- Job: front left corner upright and leg of a tall oak sideboard; its front face shows.
- Datum: floor, inner edge (towards the cabinet's middle) and rear face.
- Two front rails, 32 thick, flush at the front: tenons 12 × 46, 50 long, enter the inner edge 16 before the rear face, at heights 196 and 1287. Two 6 mm pegs each, 26.5 in, 29 apart.
- Two side rails: tenons 12 × 30, 24 long, enter the rear face 94 from the inner edge, at 192 and 1289.5. Their outer faces lie at 110.
- End panel: tongue 9 thick, 7.5 deep, centred at 91.5, from 214.5 to 1267.5.
- Hinge stiles: 8 mm dowels, 15 deep, at 15.5; heights 352, 608, 874, 1130.
- Cabinet top: underside at 1311, overlapping the post by 4.5; rails end at 1330.
- Load: 2 kN down, when two legs carry everything.
- 200 a year.

Everything joins this piece, so it is solid oak, planed to 110 × 32 and 1330 long. The width brings its outer edge flush with the side rails. The thickness matches the front rails and leaves 9.9 mm of wood on each side of the 12.2 mm front mortises, and 7.5 mm in front of the side ones.

The front mortises are deep and narrow, so they are chiselled. The side mortises and the top's rebate are routed, with 6 mm reliefs in their corners so that square parts seat. The panel groove runs from one side mortise to the other, which hides its ends. The rebate is 6 deep and stops 84 from the inner edge, where the side rail's own rebate carries on.

At the lower joint about 2,500 mm² of section remains, so 2 kN gives 0.8 MPa. All outer edges are rounded to 2 mm.

CAD program (CadQuery, mm):

```python
"""Front left post. The origin is on the floor, in the middle of the section: the inner edge is at x = 55, the rear face at y = 16."""

import cadquery as cq

BOTTOM, TOP = -1, 1
LEVELS = (TOP, BOTTOM)
WIDTH, HEIGHT = 2280, 1330
POST_W, FRAME_T, EDGE_R = 110, 32, 2
CLEARANCE = 170
RAIL_H = {TOP: 70, BOTTOM: 52}
RAIL_Z = {TOP: HEIGHT - RAIL_H[TOP] / 2, BOTTOM: CLEARANCE + RAIL_H[BOTTOM] / 2}
FLOOR_Z, HEAD_Z = CLEARANCE + RAIL_H[BOTTOM], HEIGHT - RAIL_H[TOP]
MID_Z = (HEAD_Z + FLOOR_Z) / 2
PEG_PITCH = 29
PEG_INSET = 26.5
PEG_Z = {TOP: HEIGHT - 43, BOTTOM: RAIL_Z[BOTTOM]}
PEG_D = 6
IN_POST = (46, 50, 5)
AUGER_POINT = 3.6
TENON_T, TENON_W, TENON_L = 12, 30, 24  # all tenons are that thick; width and length on the side rails
GROOVE = 8
REBATE, REBATE_H = 6, 19  # round rails and posts, for the top; deeper than the sheet, so that the oak stands over the veneer
FIT = 0.2
END_PLAY = 0.5
RELIEF_D, RELIEF_INSET = 6, 2  # reliefs in routed corners
BOARD = 18
DIVIDER_T = 25
TONGUE_T = 9
END_LIP = BOARD - TONGUE_T  # from the frame's inner face to its groove
MORTISE_X = (POST_W - FRAME_T) / 2  # from the middle of a post, as is the next one
END_GROOVE_X = POST_W / 2 - FRAME_T + END_LIP + TONGUE_T / 2
DOWEL = (8, 30)
PANEL_Z = {TOP: HEIGHT - REBATE_H}  # underside
JOINT_Z = {TOP: (HEAD_Z + GROOVE + PANEL_Z[TOP]) / 2, BOTTOM: RAIL_Z[BOTTOM] - GROOVE / 2}
UNIT = 102
DOOR, DOOR_GAP, ROW_GAP = 5 * UNIT, 4, 12
DOOR_PITCH = DOOR + DOOR_GAP
ROW_Z = {level: MID_Z + level * (DOOR + ROW_GAP) / 2 for level in LEVELS}
STILE_DOWEL_X = 30
STILE_DOWEL_PITCH = 256
STILE_X = 2 * DOOR_PITCH - DIVIDER_T / 2  # the outer doors overlay their stiles as far as the inner ones the divider


def inside(x=0, z=0):
    """A workplane on the post's inner face, looking into the wood."""
    return cq.Workplane("XZ", origin=(x, FRAME_T / 2, z))


def auger_row(size):
    return [(i / (size[2] - 1) - 0.5) * (size[0] - TENON_T) for i in range(size[2])]


def relieved_slot(x, z, w, h, depth):
    """A routed slot that takes a square tenon."""
    corners = (
        inside(x, z)
        .rarray(w - 2 * RELIEF_INSET, h - 2 * RELIEF_INSET, 2, 2)
        .circle(RELIEF_D / 2)
        .extrude(depth)
    )
    return inside(x, z).rect(w, h).extrude(depth).union(corners)


post = cq.Workplane("XY").box(POST_W, FRAME_T, HEIGHT, centered=(True, True, False)).edges().fillet(EDGE_R)

# mortises for the side rails
for z in JOINT_Z.values():
    post = post.cut(relieved_slot(-MORTISE_X, z, TENON_T + FIT, TENON_W + FIT, TENON_L + END_PLAY))

# groove for the end panel, from mortise to mortise
post = post.cut(
    inside(-END_GROOVE_X, sum(JOINT_Z.values()) / 2)
    .slot2D(JOINT_Z[TOP] - JOINT_Z[BOTTOM], TONGUE_T + FIT, 90)
    .extrude(GROOVE)
)

# rebate for the top's corner
post = post.cut(
    relieved_slot(POST_W / 2, HEIGHT, 2 * (POST_W - FRAME_T + REBATE), 2 * REBATE_H, REBATE)
)

# square chisel mortises for the front tenons
depth = IN_POST[1] + END_PLAY
for z in PEG_Z.values():
    post = post.cut(
        cq.Workplane("YZ", origin=(POST_W / 2, 0, z))
        .rect(TENON_T + FIT, IN_POST[0] + FIT)
        .extrude(-depth)
    )
    for row in auger_row(IN_POST):
        point = cq.Solid.makeCone(
            TENON_T / 2, 0, AUGER_POINT,
            cq.Vector(POST_W / 2 - depth, 0, z + row), cq.Vector(-1, 0, 0),
        )
        post = post.cut(cq.Workplane(obj=point))

# peg holes
pegs = [(POST_W / 2 - PEG_INSET, z + row * PEG_PITCH / 2) for z in PEG_Z.values() for row in LEVELS]
post = post.cut(inside().pushPoints(pegs).circle(PEG_D / 2).extrude(FRAME_T))

# dowel holes for the stiles
stile_dowel_x = (WIDTH - POST_W) / 2 - STILE_X - STILE_DOWEL_X
stile_dowels = [(stile_dowel_x, z + row * STILE_DOWEL_PITCH / 2) for z in ROW_Z.values() for row in LEVELS]
post = post.cut(inside().pushPoints(stile_dowels).circle(DOWEL[0] / 2).extrude(DOWEL[1] / 2 + END_PLAY))

result = post
```
